A motor's power connector needs a sealed base on top of its frame. Datum: the frame's flat pad, below the connector's centre, x to the rear.

The pad is 51 wide and ends at x = 23. In it are a lead window 17 × 20 centred at x = 4.5, two M4 threads at (0, ±14.6), and a bare seat for an earth lug, 10 × 24, at x = -12; the lug's screw must stay reachable from above.

On top goes a connector with a 44.5 square flange, M3 screws on a 34.9 square, and a round tail 34.9 across. Its solder cups reach 13 below the flange, which lies on a gasket squeezed to 0.8. Three 3.6 mm leads, two earth leads and two thin ones rise to it and need room to bend. The flange may sit at most 45 above the pad.

IP65, spray and weld spatter outside. The base itself must be earthed to the frame. 3,000 a year.

The base is a small open box: 45.5 square, 30 high above a land of 0.8, walls 3 and floor 4. At this quantity it is die-cast in A380 with both floor openings cored, and only its faces and holes are machined. Draft of 1° outside lets it leave the die.

The height comes from the leads. With the cups reaching 12.2 into the box, 13.8 is left above the floor for bending. Corner bosses take the M3 threads and stand clear of the connector's tail.

Underneath, a land 37 square bears directly on the pad. The gasket lies round it in a rebate 0.8 deep, so the metal sets its squeeze and the screws can't crush it. The two M4 screws are inside the seal and need no sealing of their own. Their spot faces, 7.5 across, stay bare and earth the box.

One floor opening continues the lead window. The other leaves the earth lug lying on the frame itself, so its contact doesn't depend on this part.

The part in build123d (millimetres):

```python
"""Pedestal. x is to the rear and z up; z = 0 is the roof of the gasket's rebate, 0.8 above the frame's pad."""

import math
from functools import cache
from build123d import *

STOCK = 0.5
GASKET_GAP = 0.8
PITCH = {3: 0.5, 4: 0.7, 5: 0.8, 6: 1, 8: 1.25, 10: 1.5}
CLEARANCE = {3: 3.4, 4: 4.5, 5: 5.5, 8: 9}
PEDESTAL, PEDESTAL_H, PEDESTAL_DRAFT = 45.5, 30, 1
PEDESTAL_WALL, PEDESTAL_FLOOR, PEDESTAL_BOSS_D = 3, 4, 7
PEDESTAL_LAND, PEDESTAL_LAND_R = 37, 3  # it bears on the frame inside the gasket
PEDESTAL_SCREWS, SPOT_D, SPOT_DEPTH = ((0, 14.6), (0, -14.6)), 7.5, 0.3  # their spot faces stay bare and earth the pedestal
EARTH_SCREW, EARTH_SEAT = (-12, 6), (10, 24)  # the lug lies on a bare seat in the frame, in an opening of the pedestal's floor
PAD_SCREW_M = 4
WINDOW, WINDOW_R, WINDOW_OFF = (17, 20), 5, 4.5  # lead window
POWER = dict(flange=44.5, holes=34.9, hole=3.7, thread=38.1, bore=33.4, tail=34.9)  # 1 1/2-18 UNEF
SHELL_SCREW_M = 3
SHELL_TAP = 7.5


def lean(height, angle):
    return height * math.tan(math.radians(angle))


def square_of(pitch):
    return [(i * pitch / 2, j * pitch / 2) for i, j in ((1, 1), (-1, 1), (-1, -1), (1, -1))]


def outline(points, plane=Plane.XY):
    """A polygon; a corner that is given as (x, y, radius) is rounded."""
    with BuildSketch(plane) as sketch:
        with BuildLine():
            Polyline(*[p[:2] for p in points], close=True)
        make_face()
        for x, y, radius in (p for p in points if len(p) == 3):
            fillet(sketch.vertices().sort_by_distance((x, y, 0))[0], radius)
    return sketch.sketch


def section(points):
    """Half the section of a round piece, as (r, z)."""
    return outline(points, Plane.XZ)


def tap_drill_depth(m, depth):
    return depth + 1.5 * PITCH[m] + 0.1


@cache
def tapped_hole(m, depth):
    """A blind thread from z = 0 downward, with the room that the tap drill leaves under it."""
    core, floor = (m - PITCH[m]) / 2, -tap_drill_depth(m, depth)
    with BuildPart() as hole:
        revolve(section([(0, 0), (m / 2, 0), (m / 2, -depth), (core, -depth), (core, floor), (0, floor - lean(core, 20))]), axis=Axis.Z)
    return hole.part


@cache
def pedestal_casting():
    top = Plane.XY.offset(PEDESTAL_H + STOCK)
    with BuildPart() as casting:
        with BuildSketch(top):
            RectangleRounded(PEDESTAL, PEDESTAL, 2)
        extrude(amount=-PEDESTAL_H - 2 * STOCK, taper=PEDESTAL_DRAFT)
        with BuildSketch(Plane.XY.offset(-STOCK)):
            RectangleRounded(PEDESTAL_LAND + 3 * STOCK, PEDESTAL_LAND + 3 * STOCK, PEDESTAL_LAND_R + STOCK)
        extrude(amount=-GASKET_GAP, taper=10)
        with BuildSketch(top) as room:
            Rectangle(PEDESTAL - 2 * PEDESTAL_WALL, PEDESTAL - 2 * PEDESTAL_WALL)
            with Locations(square_of(POWER["holes"] + PEDESTAL_BOSS_D)):
                RectangleRounded(2 * PEDESTAL_BOSS_D, 2 * PEDESTAL_BOSS_D, PEDESTAL_BOSS_D / 2, mode=Mode.SUBTRACT)
            fillet(room.vertices().filter_by(lambda v: max(abs(v.X), abs(v.Y)) > POWER["holes"] / 2 + 1), 1.8)
        extrude(amount=PEDESTAL_FLOOR - PEDESTAL_H - STOCK, taper=1.9, mode=Mode.SUBTRACT)
        fillet(casting.faces().filter_by(Plane.XY).sort_by(Axis.Z)[-2].edges(), 0.6)
        with BuildSketch(Plane.XY.offset(PEDESTAL_FLOOR)):
            with Locations((WINDOW_OFF, 0)):
                RectangleRounded(WINDOW[0] + 0.8, WINDOW[1] + 0.8, WINDOW_R + 0.4)
            with Locations((EARTH_SCREW[0], 0)):
                SlotOverall(EARTH_SEAT[1] + 0.8, EARTH_SEAT[0] + 0.8, rotation=90)
        extrude(amount=-PEDESTAL_FLOOR - GASKET_GAP - STOCK, taper=4, mode=Mode.SUBTRACT)
    return casting.part


with BuildPart() as pedestal:
    add(pedestal_casting())
    split(bisect_by=Plane.XY.offset(-GASKET_GAP), keep=Keep.TOP)
    with BuildSketch():  # rebate for the gasket
        Rectangle(PEDESTAL + 1, PEDESTAL + 1)
        RectangleRounded(PEDESTAL_LAND, PEDESTAL_LAND, PEDESTAL_LAND_R, mode=Mode.SUBTRACT)
    extrude(amount=-GASKET_GAP, mode=Mode.SUBTRACT)
    split(bisect_by=Plane.XY.offset(PEDESTAL_H), keep=Keep.BOTTOM)
    with Locations([(*p, PEDESTAL_FLOOR + 1) for p in PEDESTAL_SCREWS]):
        CounterBoreHole(CLEARANCE[PAD_SCREW_M] / 2, SPOT_D / 2, SPOT_DEPTH + 1)
    with Locations([(*p, PEDESTAL_H) for p in square_of(POWER["holes"])]):
        add(tapped_hole(SHELL_SCREW_M, SHELL_TAP), mode=Mode.SUBTRACT)

result = pedestal.part
```
